- Keeps water from running under a handle collar and into a switch box through the cover's central hole.
- Cover: flat on top, hole 19.3 mm.
- Collar: its hub, 19 mm in diameter, passes through that hole. Round the hub a raised ring, 23 to 27 mm in diameter, faces the cover and stops 2 mm above it once the collar is screwed down.
- Room: the collar's nearest screw boss begins 16 mm from the hub's axis.
- IP65, -25 to +40 °C. The joint is closed once, at assembly, and stays closed.
- 50,000 a year.

The gap is fixed at 2 mm by hard plastic faces, so the thickness sets the squeeze: 3 mm of closed-cell EPDM foam is pressed by one third under the ring.

The gasket is a plain washer, 30 mm outside and 19 mm inside. The bore fits the collar's hub and nearly matches the cover's hole, with which it is lined up when it is stuck on. The outside runs 1.5 mm past the pressing ring, so the ring never hangs over an edge, and still leaves 1 mm to the screw boss.

Only the 2 mm wide ring squeezes the foam, which keeps the force on the collar's screws low. Die cutting from sheet gives the shape in one stroke, and the 5.5 mm band is wide enough to handle. An adhesive back holds it on the cover while the collar goes on.

The part in CadQuery (millimetres):

```python
"""Collar gasket."""

import cadquery as cq

FOAM_T = 3
HUB_D = 19
GASKET_D = 30

outer = GASKET_D
inner = HUB_D
height = FOAM_T

tube = cq.Workplane("XY").circle(outer / 2).circle(inner / 2).extrude(height)

result = tube
```
